- Front half of a toy robot's left upper arm, with shoulder armour. It turns all round at the shoulder and carries the forearm.
- Datum: shoulder axis, x outward from the robot's middle plane, z up; the seam with the rear half contains the axis.
- Torso wall: x 36.7 to 39.5, bore 10.3 mm. A friction ring, 15 mm bore and 1.5 mm cord, lies outside it.
- Elbow: centre x 63.5, z −41; axis tilted 10°. Forearm bores 6.2 mm, cheeks 6.4 mm each side of centre; a ring of 6 mm bore and 1.5 mm cord goes in each gap.
- The forearm's straight-arm stop lies 35° forward of straight down, from 8.8 mm radius outwards.
- Rear half: screw tube to 3.2 mm forward at x 56, z −10; a 2 mm pin 12.5 mm up the arm from the elbow.
- Load: 30 N backwards on the thumb, 62 mm below the elbow.
- 100,000 a year.

The thumb load sets the elbow: 30 N × 62 mm = 1.9 N m against the straight-arm stop. A lug 9 mm wide and 11 mm in radius meets that stop over 2.2 mm, so 190 N presses with 9.5 MPa, which moulded ABS can bear. The lug is a solid 35° sector, not a thin tongue.

The knuckle is 10.6 mm wide, which leaves about 1.1 mm to each cheek and squeezes the elbow rings by a quarter. Half-round trunnions of 6 mm reach 8.8 mm to each side.

At the shoulder, half of a 10 mm peg with a 14 mm flange is moulded on. The torso's shells close behind the flange, so no separate fastener holds the arm. There is no shoulder stop, because the arm turns all round.

Walls are 1.7 mm and draft runs forwards from the seam. One screw boss and one pin socket join the rear half. The armour plates are part of the shell.

The model, in CadQuery:

```python
"""Left upper arm front."""

import math
import cadquery as cq

WALL = 1.7
DRAFT = 1.0
PIN_DRAFT = 0.6
LEAD_IN = 0.3
PILOT_D = 1.8
BOSS_D = 4.8
DOWEL_D, DOWEL_PLAY, DOWEL_BOSS_D = 2, 0.25, 4.2
SHOULDER_X = 39.5
ELBOW_X, UPPER_ARM, ARM_SPLAY = 63.5, 41, 10
PEG_R, PEG_BORE_R, FLANGE_R, FLANGE = 5, 3.4, 7, 2.2
RING_BORE = 15
RING_GAP = 1.1
SHOULDER_WALL = 2.8
FLANGE_PLAY = 0.12  # the flange bears inside the wall, and so keeps the ring squeezed by a fifth
DRUM_R, DRUM_END = 12.8, 55
PAULDRON_CENTRE, FAN_R, DISC_DEPTH, PAULDRON_DISC_D = (52, -3.5), 10.5, 17.3, 7
PAULDRON_PLATES = [(22.5, 15.5, [(45.8, 2.5), (52, -5), (68, 16), (66, 22), (50, 22), (46, 13)]),
                   (20.8, 14.2, [(50, -3), (72, -14), (77, -5), (77, 20), (58, 20)])]
PAULDRON_RIB = (22.8, 15.3, [(60, 3), (62, -3.5), (77, -4), (77, 14.5)])
BICEP = [(8.2, 9.5), (10.6, 19), (11.3, 30), (10.5, 42)]  # (radius, up from the elbow)
BICEP_BANDS, BICEP_BAND = (15.5, 22.5), (4, 0.9)  # lower edges; height, relief
BICEP_PLATE = [(9.4, 3.5, 8.3), (11.1, 5.5, 20), (11.7, 5, 30), (6, 6.5, 10), (6, 8, 30)]
KNUCKLE_R, KNUCKLE_HALF, ELBOW_NECK = 8.5, 5.3, 7.5
TRUNNION_R, TRUNNION_END = 3, 8.8
LUG_R, LUG_W, LUG_SWEEP = 11, 9, 35  # the stop lug: a sector before the seam
UPPER_ARM_SCREW = (56, -10, 2)
UPPER_ARM_DOWEL = (0, 12.5)


def sin(angle):
    return math.sin(math.radians(angle))


def cos(angle):
    return math.cos(math.radians(angle))


def tan(angle):
    return math.tan(math.radians(angle))


def dot(a, b):
    return sum(p * q for p, q in zip(a, b))


# The seam, seen from the front: x across, y up, and z the way the shell leaves the mould
SEAM = cq.Plane((0, 0, 0), (1, 0, 0), (0, -1, 0))
ELBOW = cq.Plane((ELBOW_X, 0, -UPPER_ARM), (cos(ARM_SPLAY), 0, sin(ARM_SPLAY)), (0, -1, 0))

# Planes for half turns about axes in the seam: x is the radius, y runs along the axis
SHOULDER_AXIS = cq.Plane((0, 0, 0), (0, 0, 1), (0, 1, 0))
ELBOW_AXIS = cq.Plane(ELBOW.origin, ELBOW.yDir, (0, 1, 0))
ARM_AXIS = cq.Plane(ELBOW.origin, ELBOW.xDir * -1, (0, 1, 0))


def flipped(points):
    return [(-p[0], *p[1:]) for p in points]


def both(points):
    """The points and their mirror images."""
    return list(points) + flipped(points)


def raised(outline, depth):
    """An outline's corners at a depth."""
    return [(a, depth, z) for a, z in outline]


def rectangle(a0, a1, z0, z1):
    return [(a0, z0), (a1, z0), (a1, z1), (a0, z1)]


def facet_planes(points):
    """The planes (normal, distance) of the facets stretched over corner points, each with its draft."""
    corners, planes = sorted({*points, *((a, 0, z) for a, _, z in points)}), {}
    triples = [(p, q, r) for i, p in enumerate(corners) for j, q in enumerate(corners[i + 1:], i + 2) for r in corners[j:]]
    for p, q, r in triples:
        u, v = ([b - a for a, b in zip(p, other)] for other in (q, r))
        normal = [u[i - 2] * v[i - 1] - u[i - 1] * v[i - 2] for i in range(3)]
        size = math.hypot(*normal)
        if size < 1e-6:
            continue
        for way in (1, -1):
            n = [way * c / size for c in normal]
            reach = dot(n, p)
            if n[1] > -0.5 and all(dot(n, c) < reach + 1e-6 for c in corners):
                if n[1] < sin(DRAFT):
                    pivot = min((c for c in points if dot(n, c) > reach - 1e-6), key=lambda c: c[1])
                    level = math.hypot(n[0], n[2])
                    n = [n[0] / level * cos(DRAFT), sin(DRAFT), n[2] / level * cos(DRAFT)]
                    reach = dot(n, pivot)
                planes[tuple(round(c, 5) for c in n)] = (n, reach)
    return list(planes.values())


def block(points, half, inset=0.0):
    """A faceted, drafted body that stands on the seam and reaches the corner points; with inset, the room in it."""
    planes = [(n, reach - inset) for n, reach in facet_planes(points)] + [((0, -1, 0), 0)]
    faces = []
    for normal, reach in planes:
        normal = cq.Vector(*normal)
        sheet = cq.Plane(normal * reach, normal=normal)
        loop = [sheet.toWorldCoords(corner).toTuple() for corner in rectangle(-600, 600, -600, 600)]
        for n, limit in planes:
            kept = []
            for p, q in zip(loop, loop[1:] + loop[:1]):
                s, t = dot(n, p) - limit, dot(n, q) - limit
                if s < 1e-8:
                    kept.append(p)
                if min(s, t) < -1e-8 and max(s, t) > 1e-8:
                    kept.append(tuple(a + (b - a) * s / (s - t) for a, b in zip(p, q)))
            loop = kept
        loop = [p for p, q in zip(loop, loop[1:] + loop[:1]) if math.dist(p, q) > 1e-6]
        if len(loop) > 2:
            corners = [half.toWorldCoords((a, z, depth)) for a, depth, z in loop]
            faces.append(cq.Face.makeFromWires(cq.Wire.makePolygon(corners, close=True)))
    return cq.Workplane(obj=cq.Solid.makeSolid(cq.Shell.makeShell(faces)))


def bar(a0, a1, z0, z1, depth, half):
    """A drafted box from the seam out to a depth."""
    return block(raised(rectangle(a0, a1, z0, z1), depth), half)


def turned(profile, plane, angle=180):
    """A profile of (radius, along) turned about the plane's y axis; a list in it is a curve."""
    sketch = cq.Workplane(plane).moveTo(*profile[0])
    for item in profile[1:]:
        if not isinstance(item, list):
            sketch = sketch.lineTo(*item)
        elif len(item) == 3:
            sketch = sketch.lineTo(*item[0]).threePointArc(*item[1:])
        else:
            sketch = sketch.lineTo(*item[0]).spline(item[1:], includeCurrent=True)
    return sketch.close().revolve(angle, (0, 0), (0, 1))


def upright(profile, half, across, up):
    """A profile of (radius, depth) turned about the pull, at a place on the seam."""
    return turned(profile, cq.Plane(half.toWorldCoords((across, up)), (-1, 0, 0), (0, 0, 1)), 360)


def screw_boss(across, up, start):
    """A boss with a pilot hole for a thread-forming screw."""
    r, p, grow = BOSS_D / 2, PILOT_D / 2 + 0.05, 30 * tan(PIN_DRAFT)
    profile = [(p, start + LEAD_IN), (p + LEAD_IN, start), (r, start), (r + grow, start + 30), (p - grow, start + 30)]
    return upright(profile, SEAM, across, up)


def dowel_socket(across, up):
    """A round boss from the seam out to the wall; toward the wall it thickens and its bore narrows."""
    r, b, grow = DOWEL_BOSS_D / 2, (DOWEL_D + DOWEL_PLAY) / 2, 45 * tan(PIN_DRAFT)
    return upright([(b, 0), (r, 0), (r + grow, 45), (b - grow, 45)], ELBOW, across, up)


def peg_profile(seat, wall):
    """A flanged peg along its axis, from its free end to the face that the friction ring bears on. The torso's wall ends at seat."""
    under, step = seat - wall - FLANGE_PLAY, RING_BORE / 2 - 0.05
    return [(0, under - FLANGE), (FLANGE_R, under - FLANGE + 0.2), (FLANGE_R, under - LEAD_IN), (FLANGE_R - 2 * LEAD_IN, under), (PEG_R, under + 0.06), (PEG_R, seat + 0.3), (step, seat + 0.38), (step, seat + RING_GAP)]


def pauldron(radius, depth, outline, inset=0.0):
    """One plate of the shoulder armour: a sector of a dome with a flat fan in its middle."""
    r, d, fan = radius - inset, depth - inset, FAN_R - inset / 3
    dome = upright([(0, 0), [(r, 0), (0.6 * r + 0.4 * fan + 0.5, 0.62 * d), (fan, d - 1)], (0, d)], SEAM, *PAULDRON_CENTRE)
    return dome.intersect(block(raised(outline, 18) + raised(outline, 0), SEAM, inset))


def bicep(inset=0.0):
    curve = [(r - inset, z) for r, z in BICEP]
    curve[0] = (curve[0][0] + inset / 5, curve[0][1] + inset)
    return turned([(0, curve[0][1] - 0.3), curve, (0, curve[-1][1] + 0.5)], ARM_AXIS)


def upper_arm_form(inset=0.0):
    start, r = SHOULDER_X + RING_GAP + inset, DRUM_R - inset
    drum = turned([(0, start - 0.2), (r - 0.8, start + 0.15), [(r, start + 1), (r + 0.5, start + 7), (r - 1, DRUM_END)], (0, DRUM_END + 2)], SHOULDER_AXIS)
    w, k = KNUCKLE_HALF - inset, KNUCKLE_R - inset
    knuckle = turned([(0, -w - 0.1), [(k - 0.7, -w + 0.12), (k, 0), (k - 0.7, w - 0.12)], (0, w + 0.1)], ELBOW_AXIS)
    neck = block(both([(KNUCKLE_HALF - 0.4, ELBOW_NECK - 1.5, 2), (2.5, ELBOW_NECK, 2), (KNUCKLE_HALF - 0.4, ELBOW_NECK - 1.5, 16), (2.5, ELBOW_NECK, 16)]), ELBOW, inset)
    others = cq.Workplane()
    for plate in PAULDRON_PLATES:
        others.add(pauldron(*plate, inset))
    return drum.union(others.add(bicep(inset)).add(neck).add(knuckle))


def upper_arm():
    """The front half of the left upper arm; the origin is on the shoulder's axis, in the middle of the torso."""
    arm = upper_arm_form().union(pauldron(*PAULDRON_RIB))
    for _, depth, outline in PAULDRON_PLATES:
        fan = upright([(0, 10), (FAN_R + 0.5, 10), (FAN_R + 0.2, depth - 0.2), (0, depth + 0.6)], SEAM, *PAULDRON_CENTRE)
        arm = arm.union(fan.intersect(block(raised(outline, 18), SEAM, 0.3)))
    r = PAULDRON_DISC_D / 2
    disc = [(0, 10), (r + 0.15, 10), (r, DISC_DEPTH - 0.6), (r - 0.6, DISC_DEPTH - 0.2), (0.9, DISC_DEPTH), (0, DISC_DEPTH - 0.6)]
    arm = arm.union(upright(disc, SEAM, *PAULDRON_CENTRE))
    for plate in (BICEP_PLATE, flipped(BICEP_PLATE)):
        arm = arm.union(block(plate, ELBOW))
    height, relief = BICEP_BAND
    for low in BICEP_BANDS:
        arm = arm.union(bicep(-relief).intersect(bar(-9.8, 9.8, low, low + height, 15, ELBOW)))

    # flanged peg, trunnions and stop lug
    peg = [*peg_profile(SHOULDER_X, SHOULDER_WALL), (RING_BORE / 2 - 0.05, SHOULDER_X + 2), (0, SHOULDER_X + 2)]
    end = TRUNNION_END
    trunnions = [(0, -end - 0.1), (TRUNNION_R, -end), (TRUNNION_R, end), (0, end + 0.1)]
    sector = [(r * sin(angle), -r * cos(angle)) for r, angle in [*((LUG_R, k * LUG_SWEEP / 3) for k in range(4)), (5, LUG_SWEEP)]]
    lug = block(both([(LUG_W / 2, *corner) for corner in sector]), ELBOW)
    arm = arm.union(turned(peg, SHOULDER_AXIS)).union(turned(trunnions, ELBOW_AXIS)).union(lug)

    # the room inside, and the bore of the peg
    bore = [(0, SHOULDER_X - 7), (PEG_BORE_R, SHOULDER_X - 6.8), (PEG_BORE_R, SHOULDER_X + 4), (0, SHOULDER_X + 4.2)]
    arm = arm.cut(upper_arm_form(WALL)).cut(turned(bore, SHOULDER_AXIS))

    # bosses, cut off in the middle of the wall
    middle = upper_arm_form(WALL / 2)
    for boss in (screw_boss(*UPPER_ARM_SCREW), dowel_socket(*UPPER_ARM_DOWEL)):
        arm = arm.union(boss.intersect(middle))
    return arm


result = upper_arm()
```
